In a benchtop plasma cleaner, a small geared motor turns an air capacitor to keep a radio-frequency circuit in tune. This part joins the two shafts. Distances run along their common axis from the end of the capacitor's threaded bush.

- Capacitor spindle: 6 mm diameter, from 0 to 8 mm, with one flat 2.5 mm from the axis.
- Motor shaft: 5 mm diameter, its tip at 15 mm. Two flats, 3 mm across, run from the tip to 21 mm.
- The motor's boss begins at 23.5 mm.
- The part is slid onto the spindle through a 17 mm hole in the motor's mounting plate, before the motor is fitted.
- It turns endlessly at 90 degrees a second. The capacitor needs 0.01 N m; a stalled motor gives 0.034 N m.
- The spindle is on the capacitor's earthed side and carries radio-frequency current, none of which may pass into the motor.
- 300 a year.

The coupling has to turn two different shafts without joining them electrically, so it is turned from acetal rod. A metal one would give the current a second way to earth, through the motor's gears.

It is 20 mm long and starts 1 mm clear of the bush, which leaves 2.5 mm before the motor's boss. The 6.1 mm socket is 8 deep and takes 7 mm of spindle. The rest is bored 5.1 and takes 6 mm of motor shaft.

An M3 set screw bears on a flat at each end, 3.5 mm from the end face, so the drive doesn't rely on friction. At stall the edge of a screw's tip, 1 mm off centre, presses with 0.034 / 0.001 = 34 N. The 16 mm outside gives each screw about 5 mm of thread in the plastic: 34 / (π x 3 x 4.95) = 0.7 MPa. It also passes the 17 mm hole with 0.5 a side. Both screws enter from the same side, so one approach reaches them.

The model, in OpenSCAD:

```openscad
// Tuning shaft. z = 0 is its end face at the capacitor, 1 mm from the end of the bush; z runs toward the motor.

$fn = 96;

EDGE = 0.4;
TUNER_SPINDLE = 6;
MOTOR_SHAFT = 5;
SHAFT_D = 16;
SHAFT_L = 20;
SHAFT_SOCKET = 8;
SHAFT_SCREW_AT = 3.5;
SHAFT_BORES = [TUNER_SPINDLE + 0.1, MOTOR_SHAFT + 0.1];
SHAFT_SCREWS = [SHAFT_SCREW_AT, SHAFT_L - SHAFT_SCREW_AT];  // heights
eps = 0.01;

module shaft() {
    difference() {
        // body, chamfered at its lower rim
        union() {
            cylinder(d1 = SHAFT_D - 2 * EDGE, d2 = SHAFT_D, h = EDGE);
            translate([0, 0, EDGE])
                cylinder(d = SHAFT_D, h = SHAFT_L - EDGE);
        }

        // motor shaft, right through
        translate([0, 0, -eps])
            cylinder(d = SHAFT_BORES[1], h = SHAFT_L + 2 * eps);

        // socket for the tuner's spindle
        translate([0, 0, -eps])
            cylinder(d = SHAFT_BORES[0], h = SHAFT_SOCKET + eps);

        // screws, from the back to the axis
        for (z = SHAFT_SCREWS)
            translate([0, 0, z])
                rotate([-90, 0, 0])
                    cylinder(d = 3, h = SHAFT_D / 2 + eps);
    }
}

shaft();
```
